The rod joins a gripper's finger plate to its robot flange. Datum: the floor of the lower plate's pocket, z along the rod.

- Lower plate face at z = 3 mm, upper plate face at z = 93 mm, upper pocket floor at z = 96 mm.
- Both pockets measure 9 mm along x and 10 mm across it, with the +x wall 4 mm from the rod's axis. They must stop the rod from turning.
- A clamp with a 10 mm bore grips z = 3 to 13 mm, and another z = 83 to 93 mm.
- An M5 screw enters each end, by 12 mm below and 10 mm above.
- The cone point of an M3 set screw locates an air block on the +x side at z = 16.5 mm.
- A jam pushes with 50 N, 134 mm below the upper clamp's lower edge. No permanent bend is allowed.
- Wiped down daily.

The push gives 50 x 134 = 6.7 N m at the upper clamp's edge. The end thread still hollows the rod there, so the section modulus is about 91 mm³ and the stress 73 MPa. Stainless 303 yields at about 240 MPa, cuts freely and withstands daily wiping.

The rod is turned to 9.98 mm, which slides in the 10 mm bores, and is 96 mm long, so it stands on both pocket floors. A flat 1 mm deep at each end meets the pocket's near wall. The flats are 3.5 mm long, so the 3 mm pockets take them without the round part catching.

Each end is tapped M5 for 14 mm and drilled to 17 mm, deeper than either screw reaches. A conical dimple 1.2 mm deep takes the set screw's point. It lies on the same side as the flats, so one milling set-up makes all three. The ends have 0.5 mm chamfers to lead into the clamps.

The model, in FreeCAD:

```python
"""Rod."""

import math

import FreeCAD as App
import Part
from FreeCAD import Vector

PILOT_DEEP = 3
ROD_D, ROD_FREE, ROD_PLAY, LEAD_IN = 10, 90, 0.02, 0.5
ROD_FLAT_DEEP = 1
ROD_FLAT_L = 3.5
DIMPLE_DEEP = 1.2
ROD_TAP_DEEP, ROD_DRILL_DEEP, ROD_CENTRE_D = 14, 17, 5.8
CLAMP_H = 10
M5_DRILL = 4.2
SET_SCREW_Z = 3.5
ROD_L = ROD_FREE + 2 * PILOT_DEEP
DIMPLE_Z = PILOT_DEEP + CLAMP_H + SET_SCREW_Z

r = (ROD_D - ROD_PLAY) / 2
rod = Part.makeCylinder(r, ROD_L)
rod = rod.makeChamfer(LEAD_IN, [e for e in rod.Edges if isinstance(e.Curve, Part.Circle)])
centre_h = ROD_CENTRE_D / 2 / math.tan(math.radians(60 / 2))
for z, flat_z, inward in (
    (ROD_L, ROD_L - ROD_FLAT_L, Vector(0, 0, -1)),
    (0, 0, Vector(0, 0, 1)),
):
    end = Vector(0, 0, z)
    rod = rod.cut(Part.makeCylinder(5 / 2, ROD_TAP_DEEP, end, inward))  # M5
    rod = rod.cut(Part.makeCone(ROD_CENTRE_D / 2, 0, centre_h, end, inward))
    rod = rod.cut(Part.makeCylinder(M5_DRILL / 2, ROD_DRILL_DEEP, end, inward))
    rod = rod.cut(Part.makeBox(ROD_D, ROD_D, ROD_FLAT_L, Vector(r - ROD_FLAT_DEEP, -ROD_D / 2, flat_z)))

# for the point of the distributor's set screw
dimple = Part.makeCone(0, 2 * DIMPLE_DEEP, 2 * DIMPLE_DEEP, Vector(r - DIMPLE_DEEP, 0, DIMPLE_Z), Vector(1, 0, 0))
rod = rod.cut(dimple)

result = rod
Part.show(result)
```
